Where the sails' axle leaves the cap, a small housing covers the opening and steadies the plate that carries the axle's front end. Design its top and sides, 20,000 a year.

Distances run from the tower's axis, heights from the cap floor. The axle's line passes 57 mm out at 16.5 mm up, and rises outward 8 degrees. The carrying plate stands square to it, 2 mm thick, with its front face at that point. Its outline will follow your piece. In each side it has a notch 7.6 mm high, centred on the axle. The floor has two slots, 4.6 x 1.8 mm, 54 mm out and 17 mm to each side. The cap's wall is 50.5 mm out at the floor and leans inward 12 degrees, with a 13 mm hole round the axle.

The sails turn 4 mm ahead of the plate, so nothing may stand out in front of it. The push at the hub is 0.9 N at most. Flat-packed, no glue.

Two cheeks and a top, folded from one blank, give a stiff little box with no seam on its upper side. I use the same sort of 2 mm printed foam board as suits the slots, die-cut and scored for the two folds.

The floor's slots put the cheeks' outer faces 36 mm apart. Each cheek has a foot tab 5 mm wide and 2 mm long, which the 4.6 mm slot grips. The front edges stand square to the axle, and the rear edges lean back along the cap's wall. The top is 11 mm above the axle's line and parallel to it, and 8 mm deep from wall to plate. The folds have an inside radius of 2.5 mm.

A tab 8 mm high on each front edge presses into the plate's notch and holds it against a sideways push. It is 2 mm long, the plate's thickness, so it ends flush and the sails pass clear.

CAD program (OpenSCAD, mm):

```openscad
// Hood.

$fn = 96;

T = 2;
SMALL_TAB = 8;
TIP_R = 0.6;  // leads a tab in
FOLD_R = 2.5;
CAP_HALF = 50.5;
HUB_X = 57;
HUB_Z = 16.5;
TILT = 8;
HOOD_W = 36;
HOOD_DEPTH = 10;
HOOD_TOP = 11;
HOOD_FOOT = 5;
HOOD_FOOT_X = 54;
eps = 0.01;

SIDE_Y = T - HOOD_W / 2;  // inner face of the side wall

flat = HOOD_W / 2 - FOLD_R - T;
shoulder = HOOD_TOP - FOLD_R - T;

// a point given along and above the axle, in the side view
function from_axle(x, y) = [
    HUB_X + x * cos(TILT) - y * sin(TILT),
    HUB_Z + x * sin(TILT) + y * cos(TILT)
];

// the side reaches into the fold by eps
front = from_axle(-T, shoulder + eps);
rear = from_axle(-HOOD_DEPTH, shoulder + eps);

// A round-cornered tab on an edge that runs through `at`.
module tab(at, width, height) {
    translate(at)
        offset(r = TIP_R) offset(delta = -TIP_R)
            square([width, height], center = true);
}

module side() {
    translate([0, SIDE_Y, 0])
        rotate([90, 0, 0])
            linear_extrude(T) {
                polygon([
                    [CAP_HALF, 0],
                    [front.x + front.y * tan(TILT), 0],
                    front,
                    rear
                ]);
                tab([HOOD_FOOT_X, 0], HOOD_FOOT, 2 * T);
                translate([HUB_X, HUB_Z])
                    rotate(TILT)
                        tab([-T, 0], 2 * T, SMALL_TAB);
            }
}

function fold_point(r, a) = [-flat + r * cos(a), shoulder + r * sin(a)];

// half of the top, with the fold that leads down to the side
module top() {
    step = 360 / $fn;
    translate([HUB_X, 0, HUB_Z])
        rotate([0, -TILT, 0])
            translate([-HOOD_DEPTH, 0, 0])
                rotate([90, 0, 90])
                    linear_extrude(HOOD_DEPTH - T)
                        polygon(concat(
                            [[eps, HOOD_TOP - T]],
                            [for (a = [90:step:180]) fold_point(FOLD_R, a)],
                            [for (a = [180:-step:90]) fold_point(FOLD_R + T, a)],
                            [[eps, HOOD_TOP]]
                        ));
}

module hood() {
    for (m = [0, 1])
        mirror([0, m, 0]) {
            side();
            top();
        }
}

hood();
```
